Three ring cores, one round each phase of a 12 kV circuit breaker, together give the earth-fault signal: their windings are in parallel, so balanced currents circulate among them and only the sum reaches the controller. Each core carries 100 turns of 1.8 mm wire, a layer 2 mm thick, under 3 mm of cast resin whose bore must be 80 mm; the phases are 135 mm apart, and 64 mm are free along the axis. It must not saturate while 20 kA at 50 Hz flows for 4 s, and the three of a set should be magnetically alike; 3,000 cores are needed a year.

Because the balanced currents circulate, a core only has to drive its own winding's current through that winding's resistance. That allows a small section.

- Section: 12 x 23 mm, 276 mm². At 20 kA the winding carries 200 A, and grain-oriented steel saturates near 2 T. Wire of 1.8 mm, on a core of 13 x 24 mm, would pass while cold, with 0.055 ohm and 1.7 T; but in 4 s at 200 A its resistance rises by some 60%, and the core would need 2.7 T. So the winding's designer is asked for wire of 2.24 mm, in a layer 2.5 mm thick, and the core is drawn to suit; the resin keeps its size. The 7.7 m of wire have 0.034 ohm cold and 0.041 ohm after 4 s, which takes 8.2 V, and 8.2 / (4.44 x 50 x 100 x 0.000276) = 1.3 T, or about 1.4 T in the strip itself, which doesn't quite fill the section. Even with wire that is at 80 °C when the fault starts, it stays below 1.8 T. No core is made until the 2.24 mm wire is agreed: with wire of 1.8 mm this one would saturate too.
- Bore: 91 mm, which is the resin's 80 mm plus 3 mm of resin and 2.5 mm of copper on each side.
- Outside: 115 mm. With copper and resin it becomes 126 mm, which fits the 135 mm pitch.

The ring is wound from 0.3 mm strip and spot welded. The flux then follows the steel's grain all the way round and crosses no cut joint. Winding leaves stress in the steel, which lowers its permeability, and not equally in every ring; so the wound rings are annealed at about 800 °C before they are insulated. The three cores of a set come from one coil of strip and are annealed together, which keeps them alike.

The part in CadQuery (millimetres):

```python
"""Zero sequence core. Each bushing has a ring of its own, so no flux crosses a window: 0.04 T at 630 A, and 1.4 T after 4 s at 20 kA."""

import cadquery as cq

CT_BORE = 40
CT_RESIN = 3
ZERO_R = 63
ZERO_W = 34
ZERO_COPPER = 2.5  # for wire of 2.24; thinner wire gets so hot in 4 s at 20 kA that the core saturates

inset = CT_RESIN + ZERO_COPPER

core = (
    cq.Workplane("XY", origin=(0, 0, inset))
    .circle(ZERO_R - inset)
    .circle(CT_BORE + inset)
    .extrude(ZERO_W - 2 * inset)
)

result = core
```
